A rubber-covered film roller is held back by a magnetic brake above it, and this shaft end joins the two. Heights count from the lower face of the roller's upper ball bearing, 12 x 24 x 6 mm. The roller's end disc is steel, with a 17 mm bore 18 mm long whose upper face lies at −58.65 mm. The brake has a hollow shaft of 12 mm with a 4 mm keyway, from 6 to 62 mm, and must slide off upward for service. It gives up to 6 N·m. The film loads the bearing with 150 N sideways. The joint to the disc must run true and never work loose. Yearly need: 200.

Each neighbour gets its own diameter, turned on one piece of S235 so that all run true. The lower end, 17.04 mm, is pressed into the disc's 17 mm bore; a weld would pull it out of line. Even at a pressure of only 50 MPa and a friction of 0.1, the seat holds π × 17² × 18 × 50 × 0.1 / 2 = 41 N·m against the brake's 6.

A 19.05 mm collar stops the disc and bridges the gap up to the bearing. There a 15 mm shoulder touches the inner ring only. Above the 12 mm journal the shaft drops to 11.98 mm, so that the brake slides on and off. A 25 mm keyway takes the torque: 1,000 N on the key's flank, about 32 MPa. The stub ends level with the brake's top and is zinc plated.

The model, in build123d:

```python
"""Brake stub."""

from build123d import *

THICK = 6.35
CHAMFER = 0.5  # lead-in of bores and shaft ends
F6901 = (12, 24, 6)
F6901_FLANGE = (26.5, 1.5)
KEY_DEPTH = {4: (2.5, 1.8), 6: (3.5, 2.8)}  # DIN 6885: in the shaft, in the hub
BASE_Z = 55
HEAD_Z = 652
BASE_TOP = BASE_Z + THICK
HEAD_UNDER = HEAD_Z - THICK
FILM_STEP_D = 15
STUB_D = 19.05
ROLLER_Z = 77
ROLLER_L = 510
DISC_L = 18
STUB_SEAT = 17
STUB_TIGHT = 0.04
BRAKE_H = 50
BRAKE_FOOT = 4
BRAKE_KEY = 25
BRAKE_SHAFT = 11.98
FLEX_T = 0.76
FLEX_WASHER = 1
FLEX_Z = HEAD_Z + FLEX_WASHER
BRAKE_Z = FLEX_Z + FLEX_T + BRAKE_FOOT
BASE = (Align.CENTER, Align.CENTER, Align.MIN)


def outline(*points):
    """A polygon; a third number rounds that corner."""
    with BuildSketch() as sketch:
        Polygon(*(p[:2] for p in points), align=None)
        for x, y, *radius in points:
            if any(radius):
                fillet(sketch.vertices().sort_by_distance((x, y, 0))[0], radius[0])
    return sketch.sketch


def spin(*profile):
    """Adds the solid that a half section of (radius, z) sweeps about the z axis."""
    revolve(Plane.XZ * outline(*profile), Axis.Z)


def round_bar(d, z0, z1, place=Location(), mode=Mode.ADD):
    with Locations(place * Pos(0, 0, z0)):
        Cylinder(d / 2, z1 - z0, align=BASE, mode=mode)


def lead_in(part, *diameters, size=CHAMFER):
    """Chamfers the rims of these diameters at both ends of a round piece."""
    levels = part.edges().filter_by(GeomType.CIRCLE).group_by(Axis.Z)
    chamfer([e for e in levels[0] + levels[-1] if any(abs(2 * e.radius - d) < 0.005 for d in diameters)], size)


def keyway(d, width, length, z):
    """Cuts a DIN 6885 keyway into the +x side of a shaft."""
    with BuildSketch() as slot:
        SlotOverall(length, width, rotation=90)
    extrude(Plane.YZ.offset(d / 2 - KEY_DEPTH[width][0]) * Pos(0, z) * slot.sketch, width, mode=Mode.SUBTRACT)


JOURNAL_Z = BASE_TOP + F6901_FLANGE[1], HEAD_UNDER  # heights above the floor of the roller's lower and upper bearing shoulders; the upper one is this stub's z = 0
BRAKE_KEY_Z = BRAKE_Z + BRAKE_H / 2 - JOURNAL_Z[1]

collar = ROLLER_Z + ROLLER_L - JOURNAL_Z[1]
with BuildPart() as stub:
    end = BRAKE_KEY_Z + BRAKE_H / 2
    spin((0, F6901[2]), (F6901[0] / 2, F6901[2]), (BRAKE_SHAFT / 2, F6901[2] + 2), (BRAKE_SHAFT / 2, end), (0, end))  # in the brake's hollow shaft
    round_bar(F6901[0], 0, F6901[2])  # bearing 6901
    round_bar(FILM_STEP_D, -3, 0)
    round_bar(STUB_D, collar, -3)
    round_bar(STUB_SEAT + STUB_TIGHT, collar - DISC_L, collar)
    lead_in(stub, BRAKE_SHAFT, STUB_SEAT + STUB_TIGHT)
    keyway(BRAKE_SHAFT, 4, BRAKE_KEY, BRAKE_KEY_Z)

result = stub.part
```
